- Purpose: carry a hydraulic buffer at the end of a rail vehicle and lead its 43 kN into the frame.
- Datum: back face of the buffer's mounting plate, on the buffer's axis.
- The buffer's body, 70 in diameter, reaches 425 mm behind that plate.
- The frame's underside lies 65 mm above the axis. Two cross members offer flanges there, from 405 to 525 mm and from 645 to 755 mm behind the datum. A packing piece may be welded between.
- A gearmotor hangs over the front part; its lowest point comes down to 64 mm above the axis. A walkway lies 85 mm below the axis.
- Welded frame, painted afterwards.
- 240 a year, two per vehicle.

The buffer needs a housing around it and a strut behind it, and one square tube can be both. I take S355, 100 x 100 x 5, sawn to length with no other work. Its 90 mm bore clears the 70 mm body by 10 mm all round. Its top lies 50 mm above the axis, 14 mm below the motor's lowest point, and leaves 15 mm for a pad under the frame.

At 755 mm it runs to the far edge of the second cross member, so both share the push and, 235 mm apart, hold the tube against tipping.

The push itself gives 43 kN over some 1,850 mm², or 23 MPa. It leaves through the top wall, 50 mm off the axis; that adds 2.15 kN m and 40 MPa. About 63 MPa in all is low for S355 and leaves room for the welds.

The part in CadQuery (millimetres):

```python
"""Buffer tube, about the middle of its length, which lies along y; the brief's datum is the centre of its front end, at y = -377.5."""

import cadquery as cq

AXLE_Y = 150  # drive axle, behind the cabinet doors
WHEELBASE = 1900
BAY_Y = AXLE_Y + WHEELBASE / 2  # middle of the load bay
BAY_WEB, BAY_FLANGE = 530, 110  # bay channels, from the bay's middle
BUFFER_TUBE = 100
BUFFER_WALL = 5
BUFFER_FACE = -90
BUFFER_PLATE_T = 15
BUFFER_TUBE_END = BAY_Y - BAY_WEB + BAY_FLANGE  # end channel and bay channel share the buffer's 43 kN, and take its moment on their webs
BUFFER_TUBE_L = BUFFER_TUBE_END - BUFFER_FACE - BUFFER_PLATE_T


def tube_section(width, height, wall):
    """EN 10219 hollow section."""
    return (
        cq.Sketch()
        .rect(width, height)
        .vertices()
        .fillet(2 * wall)
        .reset()
        .face(
            cq.Sketch().rect(width - 2 * wall, height - 2 * wall).vertices().fillet(wall),
            mode="s",
        )
    )


plane = "XZ"
width = BUFFER_TUBE
height = BUFFER_TUBE
wall = BUFFER_WALL
length = BUFFER_TUBE_L

result = (
    cq.Workplane(plane)
    .placeSketch(tube_section(width, height, wall))
    .extrude(length / 2, both=True)
)
```
